The loose crank of a trailer jack needs an end that fits the jack's drive hexagon. The user finds the hexagon by feel, under the trailer.

Requirements, from the socket's open end:

- Fit a hexagon 19.0 mm across flats and 19.5 mm long, easily but without much slop.
- Take a round steel rod of 15 mm, in line with the hexagon, fixed for good.
- Pass 37.5 N m, a 250 N push on a 150 mm throw.
- Survive being dropped, and stored damp.
- 100,000 a year.

Finding a hexagon blind asks for a wide mouth, so the socket opens at 24 mm and leads in at 45 degrees. Behind that the hexagon is 19.3 mm across flats, 0.3 mm over the drive, and 20 mm deep to swallow it.

It is cold headed in C10C, a steel that forms well and takes a weld. The hexagon is sunk from one end and a 15.3 mm seat for the rod, 14 mm deep, from the other. That leaves a 6 mm floor between them in a 40 mm length. The outside is 29 mm, so 3.4 mm of wall remains at the hexagon's corners. From there it tapers to a 20 mm neck, where a weld round the rod carries the torque. Zinc goes on after welding, so the joint is covered too.

The part in CadQuery (millimetres):

```python
"""Socket."""

import math

import cadquery as cq

SOCKET_D, SOCKET_NECK_D, SOCKET_L, SOCKET_CONE = 29, 20, 40, 16
SOCKET_AF, SOCKET_DEPTH, SOCKET_MOUTH_D = 19.3, 20, 24  # a countersunk 3/4 in socket
SOCKET_BORE, SOCKET_BORE_L = 15.3, 14  # the rod's seat


def section(*corners):
    """Half the section of a round piece, from corners (r, z), or (r, z, radius) where they are rounded."""
    points = [corner[:2] for corner in corners]
    sketch = cq.Sketch().polygon(points + points[:1])
    for corner in corners:
        if len(corner) == 3:
            nearest = cq.selectors.NearestToPointSelector((corner[0], corner[1], 0))
            sketch = sketch.reset().vertices(nearest).fillet(corner[2])
    return sketch.reset()


def socket_section():
    r, bore, floor, lead_in = SOCKET_D / 2, SOCKET_BORE / 2, SOCKET_L - SOCKET_BORE_L, 3
    return section((0, lead_in), (SOCKET_MOUTH_D / 2 - lead_in, lead_in), (SOCKET_MOUTH_D / 2, 0), (r, 0, 1.5), (r, SOCKET_L - SOCKET_CONE, 1),
                   (SOCKET_NECK_D / 2, SOCKET_L), (bore, SOCKET_L), (bore, floor), (0, floor))


socket = cq.Workplane("XZ").placeSketch(socket_section()).revolve(360, (0, 0), (0, 1))
hexagon = cq.Workplane("XY").polygon(6, SOCKET_AF / math.cos(math.pi / 6)).extrude(SOCKET_DEPTH)

result = socket.cut(hexagon)
```
